The lower end of a vacuum valve's body needs one part that is both its KF40 port (ISO 2861: 55 mm outside, 41.2 mm recess, 15° back for the clamp) and its valve seat. Measured up from the port's face on the same axis, a 44 mm poppet comes down flat at 11.5 mm and presses an O-ring of 31.34 mm bore and 3.53 mm cord on the seat, with up to 545 N (449 N from spring and bellows, 96 N from the atmosphere), and the body's 60 x 1.5 mm tube of 304L stainless steel starts at 15 mm, is joined for good and holds the spring's other end. The valve works down to 1e-8 mbar, leaks less than 1e-9 mbar l/s of helium, is baked at 150 °C and keeps its passage above 400 mm²; we build 1,500 a year.

Port, seat and tube joint share one axis, so the part is turned from bar. 304L matches the tube and welds to it.

The 36 mm bore above the port would let the O-ring's 35 mm circle drop in. It therefore tapers to 30 mm at the seat, which still passes π/4 x 30² = 707 mm². With its 0.3 mm chamfer the flat starts at 30.6 mm, inside the O-ring's bore.

Welding can distort the seat, so it is faced afterwards: a 47 mm circle sunk 0.4 mm into the floor, with 1.5 mm to spare round the poppet. The tube holds the spring's other end, so the 449 N passes outward to it through the floor, which is 3 mm thick at the seat's outer edge. The 44 mm neck leaves a groove for the clamp behind the port's rim.

At the tube the wall is 1.5 mm, like the tube's, so both edges melt alike. A lip 0.35 mm thick and 0.8 mm long centres the tube and melts in as filler.

The part in OpenSCAD (millimetres):

```openscad
// Seat flange. Its seat is sunk into the floor after welding, true to the bore at the body's upper end that centres the poppet's guide.

$fn = 180;

KF40_D = 55;
KF40_RECESS = 41.2;
KF_DEPTH = 2.5;
KF_RIM = 3;
KF_ANGLE = 15;
EDGE = 0.3;
SHELL_D = 60;
WALL = 1.5;
SHELL_Z = 15;
BOWL_Z = 8.5;
BOWL_R = 4.5;
NECK_D = 44;
NECK_BORE = 36;
SEAT_Z = 11.5;
SEAT_D = 47;
SEAT_BORE = 30;
SEAT_T = 2;
SEAT_SKIM = 0.4;
BEAD_W = 2.5;
BEAD_H = 0.4;
BEAD_LAP = 0.8;
BEAD_PLAY = 0.1;

outer = SHELL_D / 2;
inner = SHELL_D / 2 - WALL;
floor_z = SEAT_Z + SEAT_SKIM;
throat = SEAT_Z - SEAT_T;
flare = (NECK_BORE - SEAT_BORE) / 2;

// Points on an arc, from angle a to angle b.
function arc(centre, r, a, b, steps = 24) =
    [for (i = [0 : steps])
        let (t = a + (b - a) * i / steps)
        centre + r * [cos(t), sin(t)]];

// A KF flange's half section from bore to neck, its sealing face at 0.
function kf_profile(outside, recess, bore, neck) =
    let (back = KF_RIM + (outside - neck) / 2 * tan(KF_ANGLE))
    [[bore / 2, KF_DEPTH], [recess / 2, KF_DEPTH], [recess / 2, 0],
     [outside / 2 - EDGE, 0], [outside / 2, EDGE],
     [outside / 2, KF_RIM], [neck / 2, back]];

// The half section of a seam's bead: a lip that centres the tube, and is melted in as the filler.
module weld_end(d, joint) {
    root = d / 2 - WALL / 2;  // rooted inside the wall
    bore = (d + BEAD_PLAY) / 2;
    crown = d / 2 + BEAD_H;
    end = joint + BEAD_LAP;
    start = end - BEAD_W;
    drop = joint - start;
    r = (BEAD_H * BEAD_H + drop * drop) / (2 * BEAD_H);  // upright at the crown

    polygon(concat(
        [[root, start], [root, joint], [bore, joint], [bore, end], [crown, end]],
        arc([crown - r, joint], r, 0, -asin(drop / r))
    ));
}

module half_section() {
    polygon(concat(
        kf_profile(KF40_D, KF40_RECESS, NECK_BORE, NECK_D),  // KF40
        [[NECK_D / 2, BOWL_Z]],
        arc([outer - BOWL_R, BOWL_Z + BOWL_R], BOWL_R, -90, 0),
        [[outer, SHELL_Z], [inner, SHELL_Z]],
        arc([inner - WALL, floor_z + WALL], WALL, 0, -90),
        [[SEAT_D / 2, floor_z], [SEAT_D / 2, SEAT_Z],
         [SEAT_BORE / 2 + EDGE, SEAT_Z], [SEAT_BORE / 2, SEAT_Z - EDGE],
         [SEAT_BORE / 2, throat], [NECK_BORE / 2, throat - flare]]
    ));
    weld_end(SHELL_D, SHELL_Z);
}

rotate_extrude() half_section();
```
